Design the fork that joins an exoskeleton's shank to its ankle, for outdoor use, 100 a year. Take the pitch axis as datum: an 8 mm pin, 30 mm long, lies there and carries a block 14 mm wide with a 1 mm bush flange on each side, which needs a flat stop face 10 mm above the axis; square to it, a hardened 10 mm swivel pin stands upright, and the shank's 13 mm bush flange rests on the fork 28 mm up. A dog on the shank, 3 mm wide on a radius of 8.3 mm with its end centres 45° each side of the rear, reaches 4.2 mm below that level and must stop the swivel at 60° each way, while the fork passes 830 N in a step and 30 N m of bending at the stops.

Two joints meet here at right angles, so the part is a solid head over two cheeks. I mill it from 7075, since its faces lie on six sides and the volume pays for no die.

The slot is 16.2 mm wide, which leaves 0.1 mm beside each bush flange. Each cheek is 6.9 mm thick at the pin: 415 N / (6.9 × 8) = 7.5 MPa in bearing.

The swivel pin is pressed 13.5 mm deep into a 9.98 mm hole. The top 4.5 mm has only a thin ring round it, so I count on the other 9 mm: under 30 N m the hole's edge bears 6 × 30,000 / (10 × 9²) = 222 MPa, which the alloy stands. An M4 countersunk screw from below keeps the pin in and stays clear of the stop face.

An arc slot 3.3 mm wide and 4.5 mm deep takes the dog. Its end centres lie at 104°, and the play adds the last degree to reach 60° of swing. Inside the slot, a ring of 13.3 mm supports the bush flange. A small set screw holds the pitch pin.

The part in CadQuery (millimetres):

```python
"""Ankle fork."""

import math
import cadquery as cq

SWIVEL_SWING = 60
BUSH_FLANGE = 1
ANKLE_PIN = 8
FORK_TOP = 28
FORK_GAP = 10
CROSS_W = 14
SWIVEL_R = 8.3
SWIVEL_PIN = 10
SWIVEL_FOOT = 14.5
PIN_SCREW_X = 11.5
DOG_HALF = 45
PRESSED = {3: 2.98, 4: 3.98, 5: 4.98, 10: 9.98}  # undersize holes, for pins that must sit tight
CLEAR = {2: 2.4, 2.5: 2.9, 3: 3.4, 4: 4.5, 5: 5.5, 6: 6.6, 10: 11}


def sin(a):
    return math.sin(math.radians(a))


def cos(a):
    return math.cos(math.radians(a))


def on(r, a, y=0):
    """The point at angle a on a circle centred at (0, y)."""
    return (r * cos(a), y + r * sin(a))


gap = CROSS_W / 2 + BUSH_FLANGE + 0.1

# Two arcs and the web between their tangents, cut off flat at the top
lean = math.degrees(math.asin((12 - 8) / FORK_TOP))
part = (
    cq.Workplane("YZ")
    .moveTo(-12, FORK_TOP)
    .lineTo(12, FORK_TOP)
    .threePointArc(on(12, -lean / 2, FORK_TOP), on(12, -lean, FORK_TOP))
    .lineTo(*on(8, -lean))
    .threePointArc((0, -8), on(8, 180 + lean))
    .lineTo(*on(12, 180 + lean, FORK_TOP))
    .threePointArc(on(12, 180 + lean / 2, FORK_TOP), (-12, FORK_TOP))
    .close()
    .extrude(15, both=True)
)

part = part.cut(
    cq.Workplane("XZ").rect(2 * gap, 2 * FORK_GAP).extrude(15, both=True)
)
for way in (-1, 1):
    corner = (
        cq.Workplane("XZ")
        .polyline([(way * 11, FORK_TOP), (way * 15, FORK_TOP), (way * 15, FORK_TOP - 7)])
        .close()
        .extrude(15, both=True)
    )
    # a shallow recess in each side
    recess = cq.Workplane("XY").box(5, 10, 11).edges("|X").fillet(2.7).translate((way * 15, 0, 14))
    part = part.cut(corner).cut(recess)

part = part.cut(cq.Workplane("YZ").circle(ANKLE_PIN / 2).extrude(15, both=True))
part = part.cut(
    cq.Workplane("XY", origin=(0, 0, FORK_TOP))
    .circle(PRESSED[SWIVEL_PIN] / 2)
    .extrude(SWIVEL_FOOT - FORK_TOP)
)

# Countersunk from below for an ISO 10642 head
part = part.copyWorkplane(cq.Workplane("YX", origin=(0, 0, FORK_GAP))).cskHole(
    CLEAR[4], 2.24 * 4, 90, depth=SWIVEL_FOOT - FORK_GAP
)

swing = DOG_HALF + SWIVEL_SWING - 1
outer, inner = SWIVEL_R + 3.3 / 2, SWIVEL_R - 3.3 / 2
arc_slot = (
    cq.Workplane("XY", origin=(0, 0, FORK_TOP))
    .moveTo(*on(outer, 90 - swing))
    .threePointArc((0, outer), on(outer, 90 + swing))
    .tangentArcPoint(on(inner, 90 + swing), relative=False)
    .threePointArc((0, inner), on(inner, 90 - swing))
    .tangentArcPoint(on(outer, 90 - swing), relative=False)
    .close()
    .extrude(-4.5)
)
part = part.cut(arc_slot)

# a set screw keeps the pin in
part = part.cut(cq.Workplane("XZ", origin=(PIN_SCREW_X, 12, 0)).circle(3 / 2).extrude(12))

result = part
```
